Please design the wall that closes one bay of a spraying drone's flat hexagonal hub. Measure from the hub's upright axis, along the bay's centreline.

Above and below lie two plates, 1.5 mm thick, with inner faces 54 mm apart. M3 × 6 screws come through both from outside, 202 mm out, on the centreline and 76 mm to each side of it. Nobody can reach inside to hold a nut. At each end is an arm root. The two root faces stand 186 mm apart at 209 mm out and close in towards the axis, each at 30° to the centreline.

The wall also stops the plates from sliding over each other. Allow 1.45 kN along the bay, which is one side arm at full thrust. Stay between 194 and 218 mm out; further in, screw heads stand on the lower plate. Chemical mist and dust reach the outside. We need 300 a year.

The wall has to join two plates and carry shear between them, so a channel does both jobs: a web with a flange against each plate. Over a 183 mm web of 1 mm sheet, 1.45 kN is only 8 MPa, so 1 mm is enough.

I laser-cut and fold it from 5052-H32, which takes the 1 mm inside bend radius, and anodise it against the spray. The channel is 54 mm high over the flanges, to fill the gap between the plates.

Each flange is 14 mm deep and has three 4.2 mm holes for M3 clinch nuts, so the screws need no hand inside. They share the load at about 480 N each. The holes lie 7.5 mm behind the outer face, which puts that face 209.5 mm out, inside the plates' edge.

The flange ends are mitred at 30° to follow the arm roots. They stop 0.5 mm short of them, a gap that sealant can fill.

CAD program (FreeCAD, mm):

```python
"""Side panel. A channel, screwed to both plates as the hub's shear web; z points out of the hub.
The origin is on the web's inner face, 208.5 mm from the hub's axis and midway between the plates."""

import math
import FreeCAD as App
import Part
from FreeCAD import Vector

HUB_GAP = 54
PANEL_L = 183
PANEL_T = 1
PANEL_FLANGE, PANEL_BEND_R, PANEL_SCREW_INSET, PANEL_SCREW_PITCH = 14, 1, 7.5, 76
PANEL_MITRE = (PANEL_FLANGE - PANEL_T - PANEL_BEND_R) * math.tan(math.radians(30))
CLINCH_HOLE = 4.2

half, heel, toe = PANEL_L / 2, -PANEL_BEND_R, PANEL_T - PANEL_FLANGE


def rounded_block(width, top, radius):
    """A block from the toe up to top, with its two long upper edges rounded."""
    block = Part.makeBox(PANEL_L, width, top - toe, Vector(-half, -width / 2, toe))
    edges = [e for e in block.Edges
             if abs(e.CenterOfMass.z - top) < 1e-6 and abs(e.CenterOfMass.x) < 1e-6]
    return block.makeFillet(radius, edges)


outer = rounded_block(HUB_GAP, PANEL_T, PANEL_BEND_R + PANEL_T)
inner = rounded_block(HUB_GAP - 2 * PANEL_T, 0, PANEL_BEND_R)
channel = outer.cut(inner)

# the flanges are mitred to the arm roots
triangle = Part.makePolygon([
    Vector(half, -HUB_GAP, heel),
    Vector(half - PANEL_MITRE, -HUB_GAP, toe),
    Vector(half, -HUB_GAP, toe),
    Vector(half, -HUB_GAP, heel),
])
mitre = Part.Face(triangle).extrude(Vector(0, 2 * HUB_GAP, 0))
cuts = [mitre, mitre.mirror(Vector(0, 0, 0), Vector(1, 0, 0))]
for x in (-PANEL_SCREW_PITCH, 0, PANEL_SCREW_PITCH):
    cuts.append(Part.makeCylinder(CLINCH_HOLE / 2, 2 * HUB_GAP,
                                  Vector(x, -HUB_GAP, PANEL_T - PANEL_SCREW_INSET),
                                  Vector(0, 1, 0)))

result = channel.cut(cuts)
Part.show(result)
```
